A palletizing arm's hollow steel column has a hand hole through which its cable connectors are fitted and changed. Some carry 380 V. The hole needs a closure.

- The hole is 200 mm across, in a flat wall 10 mm thick. Its centre is the datum.
- The wall is flat for 135 mm to each side.
- Three screw heads, 10.5 mm across, stand 131 mm below the centre, at the middle and 45 mm to each side. They must stay free.
- IP40: no 1 mm wire may enter.
- It opens only with a tool, a few times in the arm's life.
- The hall is dry, with card dust. The column turns, so nothing should stand out far.
- Quantity: 200 a year.

Nothing loads this lid. It has to lie flat and stay closed, so a plain disc is enough: 3 mm S235, laser cut, tumbled and powder coated.

At 230 mm across it laps the wall by 15 mm all round. Its edge stays 115 mm from the centre, while the nearest screw heads begin at about 126 mm, so they remain free.

Six M5 screws stand on a 215 mm circle, in the middle of the lap. That leaves 4.75 mm of sheet outside each 5.5 mm hole. The screws are 107.5 mm apart, and over that length 3 mm sheet stays down on the wall without a gasket or a folded rim. The column's 10 mm wall is thick enough to be tapped, so no nuts are needed behind it. With low button heads the closure stands only about 6 mm proud.

The model, in FreeCAD:

```python
"""Junction lid."""

import math

import FreeCAD as App
import Part
from FreeCAD import Vector

JUNCTION_HOLE_D, COLUMN_LID_RIM, COLUMN_LID_T = 200, 15, 3  # hand holes in the rear wall
DOWN = Vector(0, 0, -1)
CLEAR = {3: 3.4, 4: 4.5, 5: 5.5, 6: 6.6, 8: 9, 10: 11, 12: 13.5, 16: 17.5}


def polar(r, angle, z=0.0):
    return Vector(r * math.cos(math.radians(angle)), r * math.sin(math.radians(angle)), z)


def circle(d, count, z, start=0.0):
    return [polar(d / 2, start + 360 * k / count, z) for k in range(count)]


hole_d = JUNCTION_HOLE_D
holes = [
    Part.makeCylinder(CLEAR[5] / 2, COLUMN_LID_T + 1, spot - DOWN * 0.5, DOWN)
    for spot in circle(hole_d + COLUMN_LID_RIM, 6, COLUMN_LID_T, 180 / 6)
]

lid = Part.makeCylinder(hole_d / 2 + COLUMN_LID_RIM, COLUMN_LID_T)
lid = lid.cut(holes)

result = lid
Part.show(result)
```
